This piece carries a servo motor on its machine and holds the main bearing. Datum: mounting face, positive into the motor; angles from horizontal, seen from behind.

- Machine: 180 mm square flange, 114.3 h7 pilot 3.2 mm proud, four M12 on a 200 mm circle at 45°, heads on the motor side.
- Bearing 40 × 80 × 18 from 8 to 26. Behind it a retainer with four M6 threads on a 95 mm circle, at 0°. Its cap screws enter from the front, each on a sealing washer 11 mm across and 1 mm thick that keeps coolant out of the hole.
- Shaft seal 40 × 58 × 8 from -2.7.
- Aluminium frame from 26: a 164 mm tube with flats 87 mm wide, 86 mm above and below the axis; recess 156 mm, 6 deep; M8 threads on a 172 mm circle from 57.5°; a 4 mm dowel at (35, -76.5), 6 proud.
- Coil heads, between radii 57 and 70, reach forward to 20.5.

Loads: 1,855 N across the bearing, 500 N along it, 72 N m. Coolant splashes it. 3,000 a year.

The bearing seat must stay true when warm, and cast iron grows nearly as bearing steel does. Sand casting gives the hollow back; turning then cuts pilot, seal bore, bearing bore and spigot.

The flange is 11 mm thick, rising to pads spot-faced at 16 mm under the M12 heads. A boss 108 mm across leaves 14 mm round the bearing, enough for the M6 screws to pass through. Its face stops at 25.5 mm, so the retainer clamps the bearing and not the boss.

Between boss and spigot a ring-shaped hollow takes the coil heads with about 3 mm to spare. Four ribs cross it and stop at 17 mm, 3.5 mm short of the coils.

The spigot is 155.92 mm across. Its groove leaves 1.2 mm for a 1.5 mm O-ring, a 20% squeeze. The frame screws sink 9 mm below the mounting face.

The part in build123d (millimetres):

```python
"""Front shield."""

import math
from build123d import *

CLEAR = {2.5: 2.7, 3: 3.4, 4: 4.5, 5: 5.5, 6: 6.6, 8: 9}  # clearance holes
DRILL_POINT = 140
LEAD_IN = 0.5
DRAFT = 1
FLANGE, FLANGE_T, CORNER_D, CORNER_R, FLANGE_EDGE = 180, 11, 227, 20, 1.5
PILOT_D, PILOT_H = 114.3, 3.2
MOUNT_PCD, MOUNT_D = 200, 13.5
BOLT_PAD_W, BOLT_PAD_T, BOLT_SEAT_D, BOLT_SEAT_T = 30, 17.5, 22, 16
SHIELD_T, SHIELD_D, SHIELD_LOBE_R = 26, 164, 10.5
TIE_PCD, TIE_ANGLE, TIE_CBORE_D, TIE_CBORE = 172, 57.5, 15, 9  # M8 screws into both ends of the frame
RETAINER_PCD, RETAINER_CBORE_D, RETAINER_CBORE = 95, 12, 7.3
SEAL_D, SEAL_W, SEAL_X, SEAL_LIP_D = 58, 8, -2.7, 54  # shaft seal DIN 3760, 40 x 58 x 8
FRONT_BEARING, FRONT_BEARING_X = (40, 80, 18), 8  # 6208
FRONT_RELIEF_D, FRONT_BOSS_D, FRONT_BOSS_T = 70, 108, 25.5
SHIELD_RIB_W, SHIELD_RIB_T, CAST_FILLET = 5, 17, 3
SPIGOT_D, SPIGOT_L, SPIGOT_BORE, SPIGOT_PLAY = 156, 5.5, 147, 0.08
SPIGOT_GROOVE_D = 153.6
SPIGOT_GROOVE_W = 2.1
SPIGOT_GROOVE_AT = 1.5
DOWEL_AT = (35, -76.5)
DOWEL_DEPTH = 7
DOWEL_SLIP_D = 4.05
FRAME_TOP = 86
FRAME_TOP_W = 87
FRAME_BLEND = 4


def polar(radius, angle):
    return radius * math.cos(math.radians(angle)), radius * math.sin(math.radians(angle))


def circle_of(pcd, start, count=4):
    return [polar(pcd / 2, start + 360 * k / count) for k in range(count)]


def slope(height, angle=DRAFT):
    return height * math.tan(math.radians(angle))


def half_section(points):
    """The half section of a round piece, from (diameter, z) or (diameter, z, corner radius)."""
    with BuildSketch(Plane.XZ) as section:
        Polygon(*[(p[0] / 2, p[1]) for p in points], align=None)
        for d, z, radius in (p for p in points if len(p) == 3):
            fillet(section.vertices().sort_by_distance((d / 2, z, 0))[0], radius)
    return section.sketch


def drill_tip(d):
    return d / 2 / math.tan(math.radians(DRILL_POINT / 2))


def blind_hole(d, depth):
    with BuildPart() as hole:
        revolve(half_section([(0, 0), (d, 0), (d, -depth), (0, -depth - drill_tip(d))]), Axis.Z)
    return hole.part


def edges_at(shape, z):
    return shape.edges().filter_by(lambda e: all(abs(e.position_at(t).Z - z) < 1e-4 for t in (0, 0.5, 1)))


def inside_corners(builder):
    """The corners of a sketch's outline at which it has a notch."""
    face = builder.sketch_local.faces()[0]
    edges = face.outer_wire().edges()
    corners = []
    for corner in face.outer_wire().vertices():
        at = Vector(corner)
        ways = [e % 0 if (e @ 0 - at).length < 1e-5 else -(e % 1) for e in edges if min((e @ 0 - at).length, (e @ 1 - at).length) < 1e-5]
        between = sum(ways, Vector())
        if len(ways) == 2 and between.length > 0.05 and not face.is_inside(at + between.normalized() * 0.05):
            corners.append(corner)
    return ShapeList(corners)


def on_circle(corners, d):
    return corners.filter_by(lambda v: abs(math.hypot(v.X, v.Y) - d / 2) < 0.01)


def facing_front(z):
    return Location((0, 0, z), (0, 180, 0))


def at_front(points, z):
    """Places for holes that enter a face which looks toward -z."""
    return [Pos(x, y) * facing_front(z) for x, y in points]


def at_rear(points, z):
    return [Pos(x, y, z) for x, y in points]


def spigot_profile(face, way):
    """The spigot that centres a casting in the frame, from its end to the seating face."""
    d, end = SPIGOT_D - SPIGOT_PLAY, face + way * SPIGOT_L
    near, far = face + way * SPIGOT_GROOVE_AT, face + way * (SPIGOT_GROOVE_AT + SPIGOT_GROOVE_W)
    return [(d - 2 * LEAD_IN, end), (d, end - way * LEAD_IN), (d, far), (SPIGOT_GROOVE_D, far), (SPIGOT_GROOVE_D, near), (d, near), (d, face)]


TIE_HOLES = circle_of(TIE_PCD, TIE_ANGLE)
MOUNT_HOLES = circle_of(MOUNT_PCD, 45)
RETAINER_HOLES = circle_of(RETAINER_PCD, 0)
SHIELD_FRONT = [(PILOT_D - 2 * LEAD_IN, -PILOT_H), (PILOT_D, LEAD_IN - PILOT_H), (PILOT_D, 0)]
SEAL_BORE = [(SEAL_D + 2 * LEAD_IN, -PILOT_H), (SEAL_D, LEAD_IN - PILOT_H), (SEAL_D, SEAL_X + SEAL_W), (SEAL_LIP_D, SEAL_X + SEAL_W)]
FRONT_BEARING_BORE = [(FRONT_BEARING[1] + 2 * LEAD_IN, FRONT_BOSS_T), (FRONT_BEARING[1], FRONT_BOSS_T - LEAD_IN), (FRONT_BEARING[1], FRONT_BEARING_X),
                      (FRONT_RELIEF_D, FRONT_BEARING_X), (FRONT_RELIEF_D, FRONT_BEARING_X - 0.5), (SEAL_LIP_D, FRONT_BEARING_X - 0.5)]


def flange_outline(stock=0.0):
    with BuildSketch() as outline:
        Rectangle(FLANGE + 2 * stock, FLANGE + 2 * stock)
        Circle(CORNER_D / 2 + stock, mode=Mode.INTERSECT)
        fillet(outline.vertices(), CORNER_R + stock)
    return outline.sketch


def shield_back(stock=0.0):
    """The cast back of the shield on a round plate: a ring that follows the frame, bolt pads, bearing boss and ribs."""
    top, plate, pad = SHIELD_T + SPIGOT_L + stock, CORNER_D / 2 + 10, (CORNER_D - SHIELD_D) / 2 + 10
    with BuildPart() as pads:
        Cylinder(plate, FLANGE_T, align=(Align.CENTER, Align.CENTER, Align.MIN))
        with BuildSketch(Plane.XY.offset(FLANGE_T)):
            with PolarLocations(CORNER_D / 2 + 1 - pad / 2, 4, 45):
                RectangleRounded(pad, BOLT_PAD_W, 8)
        extrude(amount=BOLT_PAD_T - FLANGE_T, taper=3)
        fillet(edges_at(pads, BOLT_PAD_T), 2.5)
        fillet(edges_at(pads, FLANGE_T).filter_by(lambda e: e.length < plate), CAST_FILLET)
    with BuildSketch() as flat:
        with Locations((-FRAME_TOP_W / 2, 0)):
            Rectangle(FRAME_TOP_W / 2 + TIE_HOLES[0][0] + SHIELD_LOBE_R, FRAME_TOP, align=(Align.MIN, Align.MIN))
        near, far = flat.vertices().group_by(Axis.Y)[-1].sort_by(Axis.X)
        fillet(far, SHIELD_LOBE_R)
        fillet(flat.vertices().sort_by_distance(near)[0], CAST_FILLET)
    with BuildPart() as back:
        Cylinder(plate, FLANGE_T, align=(Align.CENTER, Align.CENTER, Align.MIN))
        with BuildSketch(Plane.XY.offset(FLANGE_T)) as ring:
            Circle(SHIELD_D / 2)
            with PolarLocations(0, 2):
                add(flat.sketch)
            with Locations(*TIE_HOLES[1::2]):
                Circle(SHIELD_LOBE_R)
            fillet(on_circle(inside_corners(ring), SHIELD_D), FRAME_BLEND)
        extrude(amount=SHIELD_T + stock - FLANGE_T, taper=1.5 * DRAFT)
        fillet(edges_at(back, FLANGE_T).filter_by(lambda e: math.hypot(*tuple(e @ 0)[:2]) < plate - 1), CAST_FILLET)
        add(pads.part)
        revolve(half_section([(0, SHIELD_T - 1), (SPIGOT_D + 2 * stock + 0.4, SHIELD_T - 1), (SPIGOT_D + 2 * stock, top), (0, top)]), Axis.Z)
        lean = 2 * slope(top - FLANGE_T, 2 * DRAFT)
        revolve(half_section([(0, top), (0, FRONT_BOSS_T + stock), (FRONT_BOSS_D, FRONT_BOSS_T + stock),
                              (FRONT_BOSS_D + 2 * slope(FRONT_BOSS_T + stock - FLANGE_T, 2 * DRAFT), FLANGE_T, CAST_FILLET),
                              (SPIGOT_BORE + 2 * slope(stock, 2 * DRAFT) - lean, FLANGE_T, CAST_FILLET),
                              (SPIGOT_BORE + 2 * slope(stock, 2 * DRAFT), top)]), Axis.Z, mode=Mode.SUBTRACT)
        with BuildSketch(Plane.XY.offset(FLANGE_T - 1)):
            with PolarLocations((FRONT_BOSS_D + SPIGOT_BORE) / 4, 4, 45):
                Rectangle((SPIGOT_BORE - FRONT_BOSS_D) / 2 + 4, SHIELD_RIB_W + 1)
        extrude(amount=SHIELD_RIB_T - FLANGE_T + 1, taper=3)
    return back.part


with BuildPart() as shield:
    extrude(flange_outline(), SHIELD_T + SPIGOT_L, dir=(0, 0, 1))
    chamfer(edges_at(shield, 0), FLANGE_EDGE)
    add(shield_back(), mode=Mode.INTERSECT)
    revolve(half_section([(0, -PILOT_H), *SHIELD_FRONT, (0, 0)]), Axis.Z)
    revolve(half_section([(CORNER_D, SHIELD_T), *spigot_profile(SHIELD_T, 1)[::-1], (CORNER_D, SHIELD_T + SPIGOT_L)]), Axis.Z, mode=Mode.SUBTRACT)
    revolve(half_section([(0, -PILOT_H), *SEAL_BORE, *FRONT_BEARING_BORE[::-1], (0, FRONT_BOSS_T)]), Axis.Z, mode=Mode.SUBTRACT)
    with Locations(*at_rear(MOUNT_HOLES, BOLT_SEAT_T)):
        CounterBoreHole(MOUNT_D / 2, BOLT_SEAT_D / 2, 0.001)
    with Locations(*at_front(TIE_HOLES, 0)):
        CounterBoreHole(CLEAR[8] / 2, TIE_CBORE_D / 2, TIE_CBORE)
    with Locations(*at_front(RETAINER_HOLES, -PILOT_H)):
        CounterBoreHole(CLEAR[6] / 2, RETAINER_CBORE_D / 2, RETAINER_CBORE)
    with Locations((*DOWEL_AT, SHIELD_T)):
        add(blind_hole(DOWEL_SLIP_D, DOWEL_DEPTH), mode=Mode.SUBTRACT)

result = shield.part
```
